On the end of a welding robot's forearm, this housing carries the tilting tool joint from one side only, so that a 48 mm cable conduit can run along the forearm's axis; 1,000 are needed a year. From the point where the forearm and tilt axes cross, the forearm's face is 222 mm back, with M8 threads 27 mm aside and 48 mm up and down, two M6 screws about 98 mm aside and 51 mm up and down, and two 6 mm dowels 52 mm aside and 50 mm up and down; the tilt bearing (80 x 120 x 16 mm) lies 61 to 77 mm aside with a 126 mm ring gear beyond it, and two pinions run 98 mm aside and 23 mm up and down, in 42 mm thrust bearings starting 196 mm back and 28 mm needle bearings at 97 to 85 mm back. Two motor shafts, 72 mm aside and 31 mm up and down, reach 20 mm past the forearm's face; their gears, up to 25.6 mm across, drive wheels of up to 42.4 mm on the pinions' rear ends. The tool joint sweeps up to 52 mm aside, peaks are 130 N m about the tilt axis and 4.1 kN along a pinion, and the gears run in grease among spatter.

The gears mesh correctly only if bearing seats in two directions keep their places, so one casting holds them all. It hangs far out on the arm, which favours A356. It is sand-cast on its side and treated to T6.

At the forearm a flange, open for the conduit, takes the M8 screws; ahead of it the inner side draws back to about 56 mm. The front ends in a round nose of 80 mm radius.

The pinion bores are milled from the rear, the tilt bearing's seat from the inner side, and a 128 mm gear room from the outer side, 1 mm clear of the ring gear. A shoulder 4 mm thick backs the bearing.

The thrust bearings rest on lands from 30 to 42 mm: 4,100 N on 678 mm² is 6 MPa. Their keepers' rooms would leave a 2 mm sliver between them, so they are milled into one. An oval face outside takes a cover.

The part in CadQuery (millimetres):

```python
"""Wrist housing, in the forearm's frame: X forward along the forearm's axis, Z up, and aside toward -Y.

The tilt axis, J5, crosses the forearm's axis at X = 890.
"""

from math import acos, atan2, cos, hypot, pi, radians, sin, sqrt, tan
import cadquery as cq

FOREARM_L = 890
STOCK, DRAFT, LEAD = 3, 1.5, 0.5
PITCH = {4: 0.7, 5: 0.8, 6: 1}
CLEARANCE = {8: 9}

SPUR_CENTRES = 0.8 * (17 + 51) / 2  # the spur stage between a wrist motor and its hypoid pinion
PINION_Z = 23
NEEDLE = (22, 28, 12)
NEEDLE_SEAT = NEEDLE[1] - 0.03  # R6, for a drawn cup in light metal
BEARINGS = {"ZKLN1242": (12, 42, 25), "RB8016": (80, 120, 16)}
_, THRUST_D, THRUST_W = BEARINGS["ZKLN1242"]
THRUST_RELIEF = 30  # under a thrust bearing, so that only its outer ring rests on the housing
TIGHT = 0.02
NIP = 0.2  # a clamped bearing ring stands so far proud of its seat, so that the screws close on the ring
THRUST_NIP = 0.4  # the same for a ZKLN1242, which may be 0.25 under its width
SQUEEZED = 0.8
FOREARM_FRONT = 668
PASSAGE = 60
WRIST_MOTOR_Z = 31
WRIST_R, WRIST_PARTING, WRIST_FACE, WRIST_FLANGE = 80, 85, 54, 688
WRIST_SEAM, WRIST_SEAM_ANGLE = 105, 8
WRIST_ROWS = ((662, 69, 28, 124), (690, 68, 32, 124), (725, 65, 48, 124), (770, 63, 56, 124), (810, 66, 56, 124), (850, 75, 52, 123), (890, 79, 51, 121))
PINION_Y, THRUST_X, NEEDLE_X = 98, 694, 793
WRIST_MOTOR_Y = PINION_Y - sqrt(SPUR_CENTRES ** 2 - (WRIST_MOTOR_Z - PINION_Z) ** 2)
KEEPER_SPAN, KEEPER_ANGLE, KEEPER_T, KEEPER_WAIST = 54, 57, 5, (40, 30)
J5_BEARING = 61
GEAR_FLOOR = 81
J5_SHOULDER = J5_BEARING + BEARINGS["RB8016"][2]
SHOULDER_BORE, J5_RETAINER_D = 112, 142  # the J5 bearing's shoulder, 4 thick and 4 wide, sees 20 MPa at peak


def polar(r, angle):
    return r * cos(radians(angle)), r * sin(radians(angle))


def circle_of(pcd, count, start=0):
    return [polar(pcd / 2, start + 360 * k / count) for k in range(count)]


def belt(plane, circles):
    """The outline of a belt laid anticlockwise round circles (u, v, r)."""
    def rim(circle, angle):
        u, v, r = circle
        return u + r * cos(angle), v + r * sin(angle)

    following = circles[1:] + circles[:1]
    turns = [atan2(d - b, c - a) - acos((ra - rb) / hypot(c - a, d - b)) for (a, b, ra), (c, d, rb) in zip(circles, following)]
    outline = cq.Workplane(plane).moveTo(*rim(circles[0], turns[-1]))
    for circle, after, start, end in zip(circles, following, turns[-1:] + turns, turns):
        middle = start + (end - start) % (2 * pi) / 2
        outline = outline.threePointArc(rim(circle, middle), rim(circle, end)).lineTo(*rim(after, end))
    return outline.close()


def right(out, x=0, z=0):
    return cq.Plane((x, -out, z), (1, 0, 0), (0, -1, 0))


def left(y, x=0, z=0):
    return cq.Plane((x, y, z), (1, 0, 0), (0, 1, 0))


def rear(x, y=0, z=0):
    return cq.Plane((x, y, z), (0, 1, 0), (-1, 0, 0))


def beside(plane, u=0, v=0, w=0):
    return cq.Plane(plane.toWorldCoords((u, v, w)), plane.xDir, plane.zDir)


def turned(plane, points):
    """Revolves a section of corners (diameter, z) about the plane's normal."""
    section = cq.Plane(plane.origin, plane.xDir, plane.xDir.cross(plane.zDir))
    return cq.Workplane(section).polyline([(d / 2, z) for d, z in points]).close().revolve(360, (0, 0), (0, 1))


def blended(points, roundness):
    """The edges of an open polygon whose corners are blended over a share of their sides."""
    points, edges = [cq.Vector(*p) for p in points], []
    last = points[0]
    for a, b, c in zip(points, points[1:], points[2:]):
        start, end = b + (a - b) * roundness, b + (c - b) * roundness
        edges += [cq.Edge.makeLine(last, start), cq.Edge.makeBezier([start, b, end])]
        last = end
    return [*edges, cq.Edge.makeLine(last, points[-1])]


def faired(rows, count):
    """Rows at even steps, on curves that pass through the given rows and never overshoot them."""
    steps = [hypot(b[0] - a[0], max(abs(v - u) for u, v in zip(a[1:], b[1:]))) for a, b in zip(rows, rows[1:])]
    rates = [[(v - u) / h for u, v in zip(a, b)] for a, b, h in zip(rows, rows[1:], steps)]
    slopes = [rates[0], *([2 * p * q / (p + q) if p * q > 0 else 0 for p, q in zip(a, b)] for a, b in zip(rates, rates[1:])), rates[-1]]
    out = []
    for i in range(count):
        s, k = i * sum(steps) / (count - 1), 0
        while k < len(steps) - 1 and s > steps[k]:
            s, k = s - steps[k], k + 1
        t, h = s / steps[k], steps[k]
        out.append([(1 + 2 * t) * (1 - t) ** 2 * a + t * (1 - t) ** 2 * h * p + t * t * (3 - 2 * t) * b + t * t * (t - 1) * h * q
                    for a, b, p, q in zip(rows[k], rows[k + 1], slopes[k], slopes[k + 1])])
    return out


def bore(mouth, d, depth, lead=0):
    """A round seat with a flat floor, sunk from its mouth."""
    edge = [(d, -lead), (d + 2 * lead, 0)] if lead else [(d, 0)]
    return turned(mouth, [(0, -depth), (d, -depth), *edge, (0, 0)])


def drilling(mouth, d, depth, thread=0, length=0):
    """A drilled hole; with a thread of that size over a length."""
    edge = [(d, -length), (thread, -length), (thread, 0)] if thread else [(d, 0)]
    return turned(mouth, [(0, -depth - d / 2 * tan(radians(20))), (d, -depth), *edge, (0, 0)])


def threads(plane, spots, size, reach):
    """Tapped holes for screws that reach so far below the plane."""
    length = reach + 2 * PITCH[size]
    return [drilling(beside(plane, u, v), round(size - PITCH[size] + 0.01, 1), length + 2 * PITCH[size], size, length) for u, v in spots]


def wrist_section(x, high, inner, outer):
    def side(shape, depth):
        return blended([(x, -WRIST_PARTING - v * (depth - WRIST_PARTING), u * high) for u, v in shape], 0.3)
    return cq.Wire.assembleEdges(side([(1, 0), (0.98, 0.62), (0.8, 1), (-0.8, 1), (-0.98, 0.62), (-1, 0)], outer)
                                 + side([(-1, 0), (-0.97, 0.7), (-0.82, 1), (0.82, 1), (0.97, 0.7), (1, 0)], inner))


def wrist_pattern():
    x, high, inner, outer = WRIST_ROWS[-1]
    nose = [(x + WRIST_R * s, high * c, WRIST_PARTING + (inner - WRIST_PARTING) * c ** 0.2, outer - 14 * s * s) for c, s in (polar(1, a) for a in (14, 28, 42, 56, 70, 83))]
    draft = (  # of the nose
        cq.Workplane("XY").box(60, 90, 180).translate((960, -85, 0))
        .cut(turned(right(0, 868), [(0, 40), (195, 40), (199, WRIST_PARTING), (195, 130), (0, 130)]))
    )
    flange = (
        cq.Workplane(left(3 - WRIST_PARTING, FOREARM_FRONT + 5.5))
        .placeSketch(cq.Sketch().rect(35, 130).vertices().fillet(4))
        .extrude(WRIST_PARTING - 15, taper=DRAFT)
    )
    behind = (
        cq.Workplane("XY", origin=(0, 0, -80))
        .polyline([(650, 0), (FOREARM_FRONT - 2, 0), (FOREARM_FRONT - 4, -WRIST_PARTING), (FOREARM_FRONT - 2, -130), (650, -130)])
        .close().extrude(160)
    )
    body = cq.Solid.makeLoft([wrist_section(*row) for row in faired([*WRIST_ROWS, *nose], 26)])
    return cq.Workplane(obj=body).union(flange).cut(behind).cut(draft)


def wrist_room():  # the gear room, the hollow beside the pinions, and the way for the grease between them
    room = cq.Workplane(right(GEAR_FLOOR + STOCK, FOREARM_L)).circle(124 / 2).extrude(70, taper=DRAFT)
    room = room.union(cq.Workplane(left(-GEAR_FLOOR - STOCK, FOREARM_L)).circle((SHOULDER_BORE - 4) / 2).extrude(60, taper=DRAFT))
    for corner, rows in ((7, ((662, 44, 72, 43), (695, 44, 72, 43), (724, 54, 72, 44), (750, 63, 79, 46), (800, 63, 79, 46), (812, 63, 79, 42))),
                         (4, ((796, 66, 78, 8), (812, 72, 90, 8), (822, 85, 99, 8), (834, 85, 99, 8)))):
        sections = [
            cq.Sketch()
            .polygon([(-outer, -half), (-inner, 2 - half), (-inner, half - 2), (-outer, half), (-outer, -half)])
            .vertices().fillet(corner)
            .moved(cq.Location(cq.Vector(0, 0, x)))
            for x, inner, outer, half in rows
        ]
        room = room.union(cq.Workplane("YZ").placeSketch(*sections).loft(ruled=True))
    return room


end, inner = rear(FOREARM_FRONT), left(-WRIST_FACE, FOREARM_L)
room, relief = THRUST_X - FOREARM_FRONT, NEEDLE_X - THRUST_X - THRUST_W
needles = [rear(NEEDLE_X, -PINION_Y, side * PINION_Z) for side in (1, -1)]
keeper_floors = [cq.Plane((THRUST_X + THRUST_NIP, -PINION_Y, side * PINION_Z), (0, *polar(1, KEEPER_ANGLE)), (-1, 0, 0)) for side in (1, -1)]
oval = cq.Plane((FOREARM_L, -WRIST_SEAM, 0), (*polar(1, WRIST_SEAM_ANGLE), 0), (*polar(1, WRIST_SEAM_ANGLE - 90), 0))
port = left(-WRIST_FACE, 745)
ring_bore, ring_width, ring_depth = BEARINGS["RB8016"][1], 2, SQUEEZED * 1.5
retainer_floor = J5_BEARING + NIP

milled = [cq.Workplane(end).center(-67.5, 0).rect(119, 144).extrude(2 * STOCK)]
milled += [bore(beside(end, -WRIST_MOTOR_Y, side * WRIST_MOTOR_Z), 29, room - 3) for side in (1, -1)]

# The seat of a pinion's thrust bearing, under a room for its keeper
for floor in keeper_floors:
    depth = room + THRUST_NIP
    milled += [
        bore(beside(floor, w=depth), THRUST_D + 2, depth),
        belt(floor, [(KEEPER_SPAN / 2, 0, 6.3), (0, 0, 19.8), (-KEEPER_SPAN / 2, 0, 6.3), (0, 0, 19.8)]).extrude(depth),
        bore(floor, THRUST_D, THRUST_W - THRUST_NIP, LEAD),
    ]

milled += [
    # joins the two keepers' rooms
    cq.Workplane(rear(THRUST_X + THRUST_NIP, -PINION_Y)).rect(*KEEPER_WAIST).extrude(room + THRUST_NIP).edges("|X").fillet(6.5),
    bore(end, PASSAGE, 30),
    *(bore(beside(p, w=relief), THRUST_RELIEF, relief) for p in needles),
    *(bore(p, NEEDLE_SEAT, NEEDLE[2]) for p in needles),
    # the J5 bearing, its O-ring and its retainer
    bore(beside(inner, w=6), 216, 6),
    bore(inner, J5_RETAINER_D, retainer_floor - WRIST_FACE),
    bore(left(-J5_BEARING, FOREARM_L), ring_bore + 2 * ring_width, ring_depth),
    bore(left(-J5_BEARING - ring_depth, FOREARM_L), ring_bore - TIGHT / 2, J5_SHOULDER - J5_BEARING - ring_depth, LEAD),
    bore(left(-J5_SHOULDER, FOREARM_L), SHOULDER_BORE, 8),
    bore(beside(port, w=5), 14, 5),
    *(cq.Workplane(left(-35)).center(WRIST_FLANGE + 15, side * 54.5).rect(30, 43).extrude(25).edges("|Y").fillet(6.5) for side in (1, -1)),
    belt(oval, [(4, 0, 88), (-52, 0, 44)]).extrude(24),
    bore(right(GEAR_FLOOR + 44, FOREARM_L), 128, 44),
]

holes = [
    *(hole for floor in keeper_floors for hole in threads(floor, circle_of(KEEPER_SPAN, 2), 5, 16 - KEEPER_T - THRUST_NIP)),
    *(drilling(beside(p, w=-NEEDLE[2]), NEEDLE[0] + 1, 33) for p in needles),
    *threads(rear(FOREARM_FRONT, -PINION_Y), [(-2, -51), (2, 51)], 6, 12),
    *(drilling(beside(end, -27, v), CLEARANCE[8], WRIST_FLANGE - FOREARM_FRONT + 3.5) for v in (-48, 48)),
    *(drilling(beside(end, -52, v), 6, 10) for v in (-50, 50)),  # dowels
    *threads(left(-retainer_floor, FOREARM_L), circle_of(131, 12, 15), 4, 16 - (retainer_floor - WRIST_FACE - 4)),
    drilling(port, 6.8, 14, 8, 11),  # an M8 plug closes it
    drilling(beside(inner, -75, 0, -0.5), 2.5, 2),  # one of the two dots that stand in line when an axis is at zero
    *threads(oval, [(-84, 0), *(polar(71, a) for a in (-120, -48, 48, 120))], 4, 7),
]

# Takes the milled features away one by one, and then all the holes.
housing = wrist_pattern().cut(wrist_room())
for tool in milled:
    housing = housing.cut(tool, clean=False)

result = cq.Workplane(obj=housing.val().cut(*(hole.val() for hole in holes)))
```
